A geared stepper has a 42 mm square motor and a 36 mm round gearbox; this part joins them. Distances run from the motor's flange face towards the output.

- Motor: pilot 21.99 mm across and 2 mm high; four M3 threads on a 31 mm square, blocked by other screws from 4.9 mm down.
- Ring gear: register bore 33 mm, floor at 5.9 mm, rim at 4.6 mm. This part's own seats for pilot and register must share an axis within a 0.02 mm zone; the play of both fits comes on top, and the gears have 0.1 mm of radial room for it all.
- Gearbox screws: four M3 on a 28 mm circle, facing the middles of the motor's sides, ending at 1.3 mm.
- Thrust washer: 23.2 mm across, 0.3 mm thick, its back at 5.3 mm. A sun gear's hub, 8.2 mm across, turns behind it.
- Load: 0.58 N m between motor and ring in a knock. The motor, under 0.5 kg, hangs on this part, sometimes on a moving arm.
- Up to 85 °C; outline within 42.3 mm square.
- 50,000 a year, at low cost and weight.

Two registers on one axis are the main task, and the load is light: 580 / (4 × 14) = 10 N on each gearbox screw. Die-cast A380 is enough. The die forms the outline, with 2° of draft on the sides, and only faces, registers and holes are cut. The 5.7 cm³ weigh about 15 g, against 45 g in steel.

A 22 mm bore takes the motor's pilot and runs right through, clearing the sun's hub. A 32.99 mm spigot centres the ring. Both are turned in one chucking, so no second clamping shifts them apart. The spigot is 1.4 mm high and the register 1.3 mm deep, so the ring seats on the spigot's end and not on its rim. The washer lies in a 23.4 mm recess.

Counterbores leave 1.0 mm under the motor screws' heads, so M3 × 5 screws enter 4 mm and stop 0.9 mm short of the others. The gearbox screws get 4.6 mm of thread in the plate itself, so its back needs no pockets for nuts.

The part in CadQuery (millimetres):

```python
"""Adapter plate."""

import cadquery as cq

M3 = 3
M3_CLEAR = 3.4
HEAD_BORE = 6
REGISTER = 0.01  # off each spigot that centres the gears
LEAD_IN = 0.3  # chamfer at seats and registers
EDGE = 0.4
BOLT_SQUARE, PILOT_D = 31, 22
ADAPTER_W, ADAPTER_CORNER, ADAPTER_T, ADAPTER_SINK, ADAPTER_DRAFT = 41, 3.4, 4.5, 3.5, 2
BOLT_CIRCLE = 28
BREAK = 0.2
REAR_SPIGOT_D = 33
REAR_SPIGOT_H = 1.4
WASHER_SEAT = 23.4
WASHER_SINK = 0.6


def cut_square(side, corner, radius):
    return (
        cq.Sketch()
        .rect(side, side)
        .vertices()
        .chamfer(corner)
        .reset()
        .vertices()
        .fillet(radius)
    )


def adapter_slab():
    return (
        cq.Workplane("XY")
        .placeSketch(cut_square(ADAPTER_W, ADAPTER_CORNER, 2))
        .extrude(ADAPTER_T, taper=ADAPTER_DRAFT)
        .faces(">Z")
        .edges()
        .chamfer(EDGE)
    )


# centres the ring
adapter = (
    adapter_slab()
    .faces(">Z")
    .workplane()
    .circle((REAR_SPIGOT_D - REGISTER) / 2)
    .extrude(REAR_SPIGOT_H)
    .faces(">Z")
    .edges()
    .chamfer(LEAD_IN)
)

# takes the NEMA 17 pilot and the thrust washer; bored in the spigot's chucking
adapter = (
    adapter.faces(">Z")
    .workplane()
    .cboreHole(PILOT_D, WASHER_SEAT, WASHER_SINK)
    .faces("<Z")
    .edges(cq.selectors.RadiusNthSelector(-1))
    .chamfer(LEAD_IN)
)

adapter = (
    adapter.copyWorkplane(cq.Workplane("XY", origin=(0, 0, ADAPTER_T)))
    .rarray(BOLT_SQUARE, BOLT_SQUARE, 2, 2)
    .cboreHole(M3_CLEAR, HEAD_BORE, ADAPTER_SINK)
    .rarray(BOLT_SQUARE, BOLT_SQUARE, 2, 2)
    .cskHole(M3_CLEAR, HEAD_BORE + 2 * BREAK, 90)
)

# tapped
adapter = (
    adapter.faces(">Z")
    .workplane()
    .polarArray(BOLT_CIRCLE / 2, 0, 360, 4)
    .hole(M3)
)

result = adapter
```
